- Hinges the front of a lift table to one scissor arm. Two per cart, 120 a year.
- Datum: pin axis, and the arm's centre plane.
- Table: its flat underside is 55 mm above the pin. The plate is 12 mm thick, with four countersunk M10 holes, 85 mm across by 34 mm along, centred over the pin.
- Arm eye: 65 mm diameter and 52 mm long. With bushes and shims it needs 60 mm between the faces beside it.
- Pin: 25 mm, with 113 mm between its head and circlip. It must not turn in this part.
- The arm swings from 20 to 51 degrees below the table.
- Load: 1.5 kN down. The table's other end rolls freely, so braking adds about 0.45 kN lengthwise.
- Both pin holes must be in line, or the bushes bind.

Two separate lugs would each need lining up under the table. One block of C45 with a milled slot holds both, and their 25 mm holes are reamed in one pass.

The slot is 60 mm wide and leaves a 15 mm web under the table. The web is then 40 mm from the pin, 7.5 clear of the arm's eye. The lugs' ends are rounded to 30 mm radius about the pin.

Each lug is 25 mm thick, far more than 1.5 kN asks. The thickness is there for the M10 threads, which run down into the lugs with 7.5 mm of steel on each side. Over both lugs the part is 110 mm wide, so the pin keeps 3 mm of end play. An M6 thread comes up into each pin hole from below, for a set screw that stops the pin from turning.

The part in build123d (millimetres):

```python
"""Table clevis. Two lugs on one milled foot, reamed in one pass."""

from build123d import *

SWING_BOSS_L = 100
BOSS_L = 52
PIN_D = 25
BUSH_FLANGE = 1.5
RING_T, SIDE_PLAY = 2, 0.5  # shim rings beside each boss take up the error of welding
CLEVIS, SWING_CLEVIS = (length + 2 * (BUSH_FLANGE + SIDE_PLAY + RING_T) for length in (BOSS_L, SWING_BOSS_L))  # between two lugs
LUG_T, LUG_R, LUG_H, LUG_SCREWS = 25, 30, 55, 34
CLEVIS_WEB = 15
PITCH = {3: 0.5, 4: 0.7, 5: 0.8, 6: 1, 8: 1.25, 10: 1.5, 12: 1.75, 16: 2}
HIGH = (Align.CENTER, Align.CENTER, Align.MAX)
SIDES = (-1, 1)
LEAD_IN = 0.5
FAR = 2000  # longer than any piece


def block(x0, x1, y0, y1, z0, z1, mode=Mode.ADD):
    """A box between six faces."""
    with Locations(((x0 + x1) / 2, (y0 + y1) / 2, (z0 + z1) / 2)):
        Box(abs(x1 - x0), abs(y1 - y0), abs(z1 - z0), mode=mode)


def grid(across, along):
    return [(i * across / 2, j * along / 2) for i in SIDES for j in SIDES]


def pair(apart):
    return [(s * apart / 2, 0) for s in SIDES]


def holes(plane, points, d, depth=FAR):
    """Holes that go down from a plane."""
    with Locations(plane), Locations(*points):
        Cylinder(d / 2, depth, align=HIGH, mode=Mode.SUBTRACT)


def tapped(plane, points, d, depth):
    """Blind threads, with the tap drill three pitches deeper."""
    holes(plane, points, d, depth)
    holes(plane, points, round(d - PITCH[d], 1), depth + 3 * PITCH[d])


def seat(plane, point, d, depth):
    """A bore that goes down from a plane, with its lead-in."""
    with Locations(plane), Locations(point):
        CounterSinkHole(d / 2, d / 2 + LEAD_IN, depth, 90)


half = CLEVIS / 2 + LUG_T
with BuildPart() as clevis:
    with BuildSketch(Plane.YZ):
        Rectangle(2 * LUG_R, LUG_H, align=(Align.CENTER, Align.MIN))
        Circle(LUG_R)
    extrude(amount=half, both=True)
    block(-CLEVIS / 2, CLEVIS / 2, -FAR, FAR, -FAR, LUG_H - CLEVIS_WEB, Mode.SUBTRACT)
    holes(Plane((0, 0, -LUG_R), (1, 0, 0), (0, 0, -1)), pair(CLEVIS + LUG_T), 6, LUG_R)  # set screws
    for s in SIDES:
        seat(Plane((s * half, 0, 0), z_dir=(s, 0, 0)), (0, 0), PIN_D, half)
    tapped(Plane.XY.offset(LUG_H), grid(CLEVIS + LUG_T, LUG_SCREWS), 10, 21)

result = clevis.part
```
